- The stiff part of a sampling needle; a thin plastic liner inside carries the liquid.
- Heights count from the liner's tip.
- Liner: 1.68 outside. It stands 6 out of the tube's lower end, where a shrunk fluoropolymer sleeve adds 0.3 to the tube's radius.
- Head: its underside is at 258.5, and it can be bored up to 30 deep to suit the tube.
- The needle is drawn up through a 4 mm hole whose lower end is at 240.
- If the tip meets a cap, the head lets go at about 11 N upward.
- It dips into dilute acid, and only fluoropolymer may touch the sample.
- One per sampler, 600 a year.

Buckling sets the diameter. The tube stands free for 252 mm below the head, held at the top only, as the 4 mm hole is too wide to support it. With a 1.8 bore for the liner, a 2.5 mm tube buckles at about 10.5 N, so it could bend before the head lets go at 11 N. A 3 mm tube takes about 26 N. With the sleeve on it measures 3.6 and still passes the 4 mm hole.

The length is 282.5: from 6 above the liner's tip to the bottom of a 30 mm deep seat in the head. The deep seat gives the glue a long joint.

I cut it from stainless 316 capillary tube, so only the ends need work. Steel alone may not touch the sample, so the outside gets a PTFE coat of 20 µm, except in the head's seat, where glue would not hold on it. The liner and sleeve cover the rest.

The part in CadQuery (millimetres):

```python
"""Probe tube. Origin at its lower end, 6 above the liner's tip; PLATE_Z, PROBE_TOP and PROBE_TIP count from the bench."""

import cadquery as cq

PLATE_Z = 327
PLATE_T = 3
PLATE_TOP = PLATE_Z + PLATE_T
ARM_H = 45
ARM_Z = PLATE_TOP + ARM_H / 2
HOLDER_HIGH = 18
PROBE_D = 3
PROBE_TOP = 402
PROBE_TIP = 98
SHOULDER_DROP = PROBE_TOP - ARM_Z - HOLDER_HIGH  # the head's shoulder stands on the holder, and so sets the tip's height
SHANK_L = 14
PROBE_HEAD_L = SHOULDER_DROP + SHANK_L
PROBE_SEAT = 30
LINER_OUT = 6
PROBE_L = PROBE_TOP - PROBE_HEAD_L + PROBE_SEAT - PROBE_TIP - LINER_OUT
PROBE_BORE = 1.8

result = (
    cq.Workplane("XY")
    .circle(PROBE_D / 2)
    .circle(PROBE_BORE / 2)
    .extrude(PROBE_L)
)
```
